- A latch in a tote gripper must report "open" and "shut". This part carries the two sensors that watch a steel flag on the latch slide.
- Datum: gripper's middle for x and y, tote rim for z.
- Sensors: inductive, M8 x 1, 22 long, each with a lock nut 13 across flats. They look down at x 210 and x 186, both at y -119.
- Flag: top face at z 10, passing underneath; it can rise 0.2 and fall 0.1 in its guide.
- Gap wanted: 0.6, set on assembly. Detection is assured to 1.1.
- Support available: the slide's plastic guide, top face at z 14, with M4 screws through it at x 228 and 272, y -147.
- The gripper's floor flexes under a 35 kg tote; the gap must not follow it.
- 800 a year.

If the sensors stood on the gripper's floor, the gap would change with every load. So the holder is screwed on top of the guide in which the slide runs, and both move together.

It is a flat crank-shaped plate of 8 mm aluminium, laser-cut, then drilled and tapped in a jig. It needs no bend, because the guide's top already lies 4 above the flag.

The sensors screw straight into the plate. Eight turns of M8 x 1 hold them square, and a tenth of a turn moves the face 0.1, so a feeler sets the gap. A nut on top locks it. With the flag's play the 0.6 gap varies from 0.4 to 0.7. The flag lies beyond the guide's end, so tilt can add or take up to 0.2 more, still below the assured 1.1.

The plate extends at least 11 around the sensor axes, enough for nuts that are 7.5 from axis to corner. A 14 wide arm leads to the two screws, whose 4.5 holes are 44 apart.

CAD program (FreeCAD, mm):

```python
"""Sensor holder. Screwed on the guide in which the slide's tail runs, so that a load does not change the sensors' gap.

x and y are from the gripper's middle; z = 0 is the plate's underside, 14 above the tote's rim.
"""

import FreeCAD as App
import Part
from FreeCAD import Vector

CLEAR = {3: 3.4, 4: 4.5, 5: 5.5, 6: 6.6, 8: 9, 12: 13.5}  # ISO 273 clearance holes


def both(*values):
    return [s * v for v in values for s in (-1, 1)]


def grid(xs, ys):
    return [(x, y) for x in xs for y in ys]


def moved(points, by):
    return [(x + by[0], y + by[1]) for x, y in points]


CRANK_R = 7
LATCH_HALF = 140
LATCH_GUIDE_X = 250
LATCH_GUIDE_LAP = 6
LATCH_GUIDE_Y = LATCH_HALF - LATCH_GUIDE_LAP
LATCH_GUIDE_SCREWS = grid(both(22), (13,))
FLAG_X = 205
FLAG_Y = -119
FLAG_W = 16
FLAG_REACH = FLAG_W / 2 - 3  # at each end of the stroke the flag's edge is 3 past a sensor's axis
LATCH_SENSORS = {"SHUT": (FLAG_X + FLAG_REACH, FLAG_Y), "OPEN": (FLAG_X - FLAG_REACH - 2 * CRANK_R, FLAG_Y)}
LATCH_SENSOR_D = 8
HOLDER_T = 8
HOLDER_EDGE = 11
HOLDER_SCREWS = [(u, -v) for u, v in moved(LATCH_GUIDE_SCREWS, (LATCH_GUIDE_X, LATCH_GUIDE_Y))]


def level(points, z):
    return [Vector(x, y, z) for x, y in points]


def drill(shape, points, d, depth):
    """Holes that go up from the points."""
    return shape.cut([Part.makeCylinder(d / 2, depth, p) for p in points])


(near, y), (far, _) = HOLDER_SCREWS
left = LATCH_SENSORS["OPEN"][0] - HOLDER_EDGE
inner = [(near - 7, FLAG_Y - HOLDER_EDGE), (near + 7, y + 7)]
outline = [
    (left, FLAG_Y - HOLDER_EDGE),
    inner[0],
    (near - 7, y - 7),
    (far + 7, y - 7),
    (far + 7, y + 7),
    inner[1],
    (near + 7, FLAG_Y + HOLDER_EDGE),
    (left, FLAG_Y + HOLDER_EDGE),
]
holder = Part.Face(Part.makePolygon(level(outline + outline[:1], 0))).extrude(Vector(0, 0, HOLDER_T))

# round the upright edges, but not those at the two inner corners
inner_mids = level(inner, HOLDER_T / 2)
corners = [
    e
    for e in holder.Edges
    if e.BoundBox.ZLength > HOLDER_T / 2 and all(e.CenterOfMass.distanceToPoint(p) > 0.01 for p in inner_mids)
]
holder = holder.makeFillet(4, corners)

holder = drill(holder, level(HOLDER_SCREWS, 0), CLEAR[4], HOLDER_T)
holder = drill(holder, level(LATCH_SENSORS.values(), 0), LATCH_SENSOR_D, HOLDER_T)

result = holder
Part.show(result)
```
